At the headstock end of a guitar's fingerboard, the strings rest on this part, which sets their spacing and height.
- Seat: a flat ledge 44.5 mm wide and 5 mm long, behind a fingerboard 6 mm thick whose top has a 305 mm radius. The truss rod's access channel, 8 mm wide and open at the top, runs through the middle of the ledge, and the part bridges it. Datum: middle of the ledge, at the fingerboard's end.
- Strings, low to high: 1.17, 0.91, 0.66, 0.43, 0.33 and 0.25 mm, spaced 7.2 mm.
- The undersides of the strings leave the front edge 1.5 mm above the fingerboard's curve.
- Behind, they go down to their tuners: outer pair 24°, next pair 20°, inner pair 18°. Seen from above they turn 2° inward, 4° outward and 7° outward.
- An arm moves the strings lengthwise, and they must slide back.
- Make 300 a year.

The strings have to slide here without being wedged or kinked, so the slots decide the design. Each has a round bottom. It falls 4° from the front face, so that the string's sounding length starts at a sharp edge, and then curves at a 10 mm radius into the string's own line to its tuner.

The low string's slot is 1.5 mm wide and the others are 1 mm, so two ball cutters make all six. At the front they are only 0.5 mm deep; the thick strings stand well proud.

The material is acrylic, sawn from strip to 44.5 × 5 mm. It is even throughout, mills cleanly and needs no finish. The top is crowned at 305 mm radius like the fingerboard, 8 mm high in the middle, which keeps all slots equally deep. Graphite is rubbed into them when the guitar is strung.

CAD program (FreeCAD, mm):

```python
"""Nut. Its slots are rubbed with graphite when the guitar is strung."""

import FreeCAD as App
import Part
from FreeCAD import Vector
from math import radians, sin, tan

SCALE = 648
NECK_TOP, BOARD_T, BOARD_R = 9.5, 6, 305
NUT_W = 44.5
NUT_T, NUT_H = 5, 8
NUT_SLOPE, NUT_KNEE, NUT_BEND_R = 4, 2.7, 10  # each slot falls from the front face, then curves toward its post
NUT_SLOTS = (1.5, 1, 1, 1, 1, 1)  # round-bottomed, each as wide as its ball cutter: 1.5 for the low string, 1 for the others
FRET_H = 1.1
HEAD_ANGLE, HEAD_T = 12, 18
HEAD_Y = SCALE + NUT_T
HEAD = App.Placement(Vector(0, HEAD_Y, NECK_TOP), App.Rotation(Vector(1, 0, 0), -HEAD_ANGLE))
SIDE_X = 34.2
SIDE_Y = 24
SIDE_ANGLE = 2.5
POST_FIRST = 30.5
POST_PITCH = 35
POST_L = 28
WAIST = 7
WAIST_R = 2
GAUGES = (1.17, 0.91, 0.66, 0.43, 0.33, 0.25)
NUT_SPACING = 7.2
NUT_ACTION = 0.4


def board_z(x):
    return NECK_TOP + BOARD_T - BOARD_R + (BOARD_R**2 - x**2) ** 0.5


def side(s):
    """Foot of the headstock's treble (1) or bass (-1) side, with y along that side."""
    return App.Placement(Vector(s * SIDE_X, SIDE_Y, 0), App.Rotation(Vector(0, 0, 1), -s * SIDE_ANGLE))


NOTCHES = [(x := NUT_SPACING * (k - 2.5), board_z(x) + FRET_H + NUT_ACTION + g / 2) for k, g in enumerate(GAUGES)]
TUNERS = [HEAD * side(s) * App.Placement(Vector(0, POST_FIRST + k * POST_PITCH, -HEAD_T / 2),
                                         App.Rotation(Vector(0, 1, 0), 90 - 90 * s))
          for s, row in ((-1, (0, 1, 2)), (1, (2, 1, 0))) for k in row]


def string_run(k):
    """The middle of a string from the nut's front face, over the knee in its slot, to its post."""
    (x, z), r, up = NOTCHES[k], WAIST_R + GAUGES[k] / 2, 1 if k > 2 else -1
    post = TUNERS[k].multVec(Vector(WAIST - POST_L + 1.5, 0, up * (r + 0.4)))
    return [Vector(x, SCALE, z),
            Vector(x, SCALE + NUT_KNEE, z - NUT_KNEE * tan(radians(NUT_SLOPE))),
            post]


def nut_slot(k):
    """A slot's cutter, swept along the line of the centres of its round bottom, from just before the nut to just behind it."""
    width = NUT_SLOTS[k]
    shift = Vector(0, -SCALE, (width - GAUGES[k]) / 2 - NECK_TOP)
    front, knee, post = (p + shift for p in string_run(k))
    to_front, to_post = ((end - knee).normalize() for end in (front, post))
    before, behind = knee + to_front * NUT_T, knee + to_post * NUT_T

    half = to_front.getAngle(to_post) / 2
    trim = NUT_BEND_R / tan(half)
    bend_start, bend_end = knee + to_front * trim, knee + to_post * trim
    bend_middle = knee + (to_front + to_post).normalize() * (NUT_BEND_R / sin(half) - NUT_BEND_R)
    path = Part.Wire([
        Part.LineSegment(before, bend_start).toShape(),
        Part.Arc(bend_start, bend_middle, bend_end).toShape(),
        Part.LineSegment(bend_end, behind).toShape(),
    ])

    across = Vector(width / 2, 0, 0)
    up = to_front.cross(Vector(1, 0, 0)).normalize()
    left, right = before - across, before + across
    bottom = Part.Arc(left, before - up * (width / 2), right).toShape()
    walls = Part.makePolygon([right, right + up * 3, left + up * 3, left])
    profile = Part.Wire([bottom] + walls.Edges)
    return path.makePipeShell([profile], True, False)


crown = Part.makeCylinder(BOARD_R, 4 * NUT_T, Vector(0, 0, -2 * NUT_T))
crown = crown.rotated(Vector(0, 0, 0), Vector(1, 0, 0), 90).translated(Vector(0, 0, NUT_H - BOARD_R))
nut = Part.makeBox(NUT_W, NUT_T, NUT_H + 1, Vector(-NUT_W / 2, 0, 0)).common(crown)
for k in range(6):
    nut = nut.cut(nut_slot(k))

result = nut.removeSplitter()
Part.show(result)
```
